- Locks a sliding strap on a back support suit, and frees it when turned 30°. Datum: pivot axis; v up the strap, w away from the wearer.
- Strap: nylon webbing 50 × 1.5 mm on a flat floor 10.5 mm below the axis. It pulls toward −v with up to 400 N. Friction under it is 0.1.
- The strap's own pull should tighten the grip, with up to 12° of further turn.
- Shaft 4.96 mm, with a flat 2 mm from its axis. The width between bush flanges is 50.8 mm.
- A spring turns it shut with only 19 N mm.
- Open, it rests on a 2 mm pin at v −14.9, w −3.3, and must clear the webbing.
- A hand cord pulls its free end toward the floor, through a bush 2.58 mm in diameter with a flange.
- Sweat; 20 a year.

The spring is far too weak to hold 400 N, so the strap has to do the squeezing. The lobe has a radius of 9.2 mm about a centre 2.3 mm up the strap from the pivot. It tightens itself if the surface grips with more than 2.3 / 9.2 = 0.25. Pointed teeth, every 10° over 30° to each side, provide that.

Shut, the lobe leaves 1.3 mm for the webbing; 12° further it leaves 0.8 mm. At 30° open the gap is 2.5 mm, so the strap runs free.

A tail reaches 26 mm behind the pivot as a hand lever. Its end is bevelled, and stays 2.2 mm off the webbing when it rests on the pin. Holes of 2.5 mm near both corners take the cord's bush on either hand.

It is milled from aluminium 6061-T6, 50.6 mm wide. An M3 set screw bears on the shaft's flat. The top has a recess, a shallow thumb hollow and two grooves.

CAD program (CadQuery, mm):

```python
"""Cam."""

import math
import cadquery as cq

PIVOT_D = 5
SHAFT_FLAT = 2
CAM_W = 50.6
LOBE_OFFSET = 2.3
LOBE_R = 9.2
THROAT_R = 7
CAM_TOP, CAM_CREST, CAM_NOSE, NOSE_LAND, TAIL_END, TAIL_UNDER = 9, 1.5, (14.5, 1.4), 1.2, -26, 5.6
TAIL_BEVEL = (3.4, 1.6)      # the open tail stays 2.2 off the webbing
TOOTH_PITCH, TOOTH_REACH, TOOTH_LAND = 10, 30, 0.2      # pointed teeth, so many degrees to each side: they bite webbing up to 2.4 thick
RECESS_W, RECESS_FROM, RECESS_FLOOR, RECESS_R = 33, 3.5, 4, 2.5
THUMB_W, THUMB_FROM, THUMB_TO, THUMB_DEPTH = 41, -15, -0.5, 0.8
TAIL_GROOVES = (-17.5, -23.8)
TAIL_GROOVE_DEPTH = 0.7
PULL_HOLES = (22.5, -20.6)
FERRULE_HOLE = 2.5


def vee(v, tip, depth):
    """The corners of a right-angled groove; a negative depth opens downward."""
    return (v - depth, tip + depth), (v, tip), (v + depth, tip + depth)


def on_lobe(angle):
    """The point of the lobe at that angle, in radians from the nose side."""
    return LOBE_OFFSET + LOBE_R * math.cos(angle), LOBE_R * math.sin(angle)


def cam_profile():
    """The lobe lies on the webbing just above the pivot, so that a downward pull draws it tighter."""
    lobe = cq.Vector(LOBE_OFFSET, 0)
    throat = cq.Vector(LOBE_OFFSET - math.sqrt((LOBE_R + THROAT_R) ** 2 - (TAIL_UNDER - THROAT_R) ** 2), TAIL_UNDER - THROAT_R)
    to_lobe = (lobe - throat).normalized()
    behind = throat + to_lobe * THROAT_R
    throat_mid = throat + (to_lobe + cq.Vector(0, 1)).normalized() * THROAT_R
    y, z = CAM_NOSE[0] - LOBE_OFFSET, CAM_NOSE[1]
    ahead = on_lobe(math.atan2(z, y) - math.acos(LOBE_R / math.hypot(y, z)))
    return (
        cq.Workplane("YZ")
        .polyline([
            ahead,
            CAM_NOSE,
            (CAM_NOSE[0], CAM_NOSE[1] + NOSE_LAND),
            (CAM_CREST, CAM_TOP),
            (TAIL_END, CAM_TOP),
            (TAIL_END, TAIL_UNDER + TAIL_BEVEL[1]),
            (TAIL_END + TAIL_BEVEL[0], TAIL_UNDER),
            (throat.x, TAIL_UNDER),
        ])
        .threePointArc((throat_mid.x, throat_mid.y), (behind.x, behind.y))
        .threePointArc((LOBE_OFFSET, -LOBE_R), ahead)
        .close()
    )


def tooth_gap(angle):
    """The tip of the right-angled groove between the crest at that angle and the next."""
    land = math.degrees(TOOTH_LAND / 2 / LOBE_R)
    (y1, z1), (y2, z2) = (on_lobe(math.radians(a - 90)) for a in (angle + land, angle + TOOTH_PITCH - land))
    return (y1 + y2 + z2 - z1) / 2, (z1 + z2 + y2 - y1) / 2


TEETH = [tooth_gap(angle) for angle in range(-TOOTH_REACH, TOOTH_REACH, TOOTH_PITCH)]
CAM_SCREW = SHAFT_FLAT + 5

cam = cam_profile().extrude(CAM_W / 2, both=True)
cam = cam.cut(cq.Workplane("YZ").circle(PIVOT_D / 2).extrude(CAM_W / 2, both=True))

grooves = [vee(v, tip, -1.5) for v, tip in TEETH]
grooves += [vee(v, CAM_TOP - TAIL_GROOVE_DEPTH, TAIL_GROOVE_DEPTH) for v in TAIL_GROOVES]
for corners in grooves:
    cam = cam.cut(cq.Workplane("YZ").polyline(corners).close().extrude(CAM_W / 2, both=True))

recess = (
    cq.Workplane("XY", origin=(0, RECESS_FROM, RECESS_FLOOR))
    .box(RECESS_W, CAM_NOSE[0], CAM_TOP, centered=(True, False, False))
    .edges("|Z").fillet(RECESS_R)
)
thumb = (
    cq.Workplane("XY", origin=(0, THUMB_FROM, CAM_TOP - THUMB_DEPTH))
    .box(THUMB_W, THUMB_TO - THUMB_FROM, THUMB_DEPTH, centered=(True, False, False))
    .edges("|Z").fillet(RECESS_R)
)
pull_holes = (
    cq.Workplane("XY")
    .pushPoints([PULL_HOLES, (-PULL_HOLES[0], PULL_HOLES[1])])
    .circle(FERRULE_HOLE / 2)
    .extrude(CAM_TOP + 1)
)
screw = cq.Workplane("XZ").circle(1.5).extrude(CAM_SCREW + 1)      # M3

result = cam.cut(recess).cut(thumb).cut(pull_holes).cut(screw)
```
